- This is the front of a power strip behind which eight mains outlets and their relay boards are built up before it is closed.
- Datum: x = 0 at the joint with the next panel, y = 0 at the front face, z = 0 at mid-height.
- Case: 57.6 mm high inside; M3 screws come through its top and bottom at y = 8.2, x = -363, -258, -153 and -48. The end wall's inner face is at x = -409.8.
- Outlets: centres from x = -384 to -27 at 51 mm. Each has a 42.6 mm body, a 48 mm rim in front and a 47 mm ring behind. Keys 3 mm wide reach a radius of 23 mm at 0°, 120° and 240° from +x.
- Relay boards: eight M3 posts behind, at z = 22, x = -366.5, -248.5, -162.5, -44.5, and z = -22, x = -401.5, -213.5, -197.5, -9.5.
- Protective earth: a 6.3 mm tab welded on behind, at x = -353, z = -21, takes the panel's earth lead.
- Load at any outlet: 100 N inward, 54 N outward.
- 3,000 a year.

Eight large holes leave little panel, so the lips have to do the work. Pushed with 100 N between screws 105 mm apart, the panel sees 2,630 N·mm. Beside a hole only 6.9 mm of face remains at each edge. Flat, in 1.2 mm steel, that would reach about 800 MPa; with 14 mm lips bent back, the section modulus is about 107 mm³ and the stress 25 MPa.

I punch it from 1.2 mm galvanised steel on a turret and bend it twice. It is 57.2 mm over the lips, for 0.2 mm of play a side, and stops 0.6 mm short of the end wall. Clinch nuts sit in 4.2 mm holes in the lips.

Each outlet gets a 43.4 mm hole with three 3.4 mm notches, which stop it from turning. The narrowest web between outlets is 6.1 mm. The posts are stud-welded to plain sheet, so no screw heads show in front. So is the earth tab, which the panel can't go without: people touch this metal, and a live lead could come loose behind it.

The model, in FreeCAD:

```python
"""Socket panel."""

import FreeCAD as App
import Part
from FreeCAD import Vector

LEFT = -411
HEIGHT = 60
T, R, GAP, SEAM = 1.2, 1.2, 0.2, 0.6  # sheet, inside bend radius, play a side, and at the panels' ends
HALF = HEIGHT / 2
INSIDE = HALF - T
PANEL_HALF = INSIDE - GAP  # over the panels' lips
LIP = 14  # lips of the panels and flanges of the end walls
SCREW_Y = 8.2
SOCKET_SCREWS = [LEFT / 2 + 105 * (i - 1.5) for i in range(4)]
LIP_HOLE = 4.2
SOCKET_PITCH = 51
SOCKETS = [LEFT / 2 + SOCKET_PITCH * (i - 3.5) for i in range(8)]
PANEL_HOLE = 43.4
KEY_W = 3
KEY_R = 23


def panel_ends(end):
    return sorted((SEAM / 2, end - T - SEAM) if end > 0 else (-SEAM / 2, end + T + SEAM))


def rounded_block(x0, x1, y, half, r):
    """Block from y to the lips' edges, rounded along the bends."""
    block = Part.makeBox(x1 - x0, LIP - y, 2 * half, Vector(x0, y, -half))
    bends = [
        e for e in block.Edges
        if e.BoundBox.YMax < y + 0.01 and e.BoundBox.ZLength < 0.01
    ]
    return block.makeFillet(r, bends)


def panel(end, screws):
    """A channel from the seam to an end wall, with holes for clinch nuts in its lips."""
    x0, x1 = panel_ends(end)
    channel = rounded_block(x0, x1, 0, PANEL_HALF, R + T).cut(
        rounded_block(x0, x1, T, PANEL_HALF - T, R)
    )
    holes = [
        Part.makeCylinder(LIP_HOLE / 2, HEIGHT, Vector(x, SCREW_Y, -HALF))
        for x in screws
    ]
    return channel.cut(holes)


key = Part.makeBox(KEY_R + GAP, T, KEY_W + 2 * GAP, Vector(0, 0, -KEY_W / 2 - GAP))
socket = (
    Part.makeCylinder(PANEL_HOLE / 2, T, Vector(0, 0, 0), Vector(0, 1, 0))
    .multiFuse([key.rotated(Vector(0, 0, 0), Vector(0, 1, 0), a) for a in (0, 120, 240)])
    .removeSplitter()
)

openings = [socket.translated(Vector(x, 0, 0)) for x in SOCKETS]

result = panel(LEFT, SOCKET_SCREWS).cut(openings).removeSplitter()
Part.show(result)
```
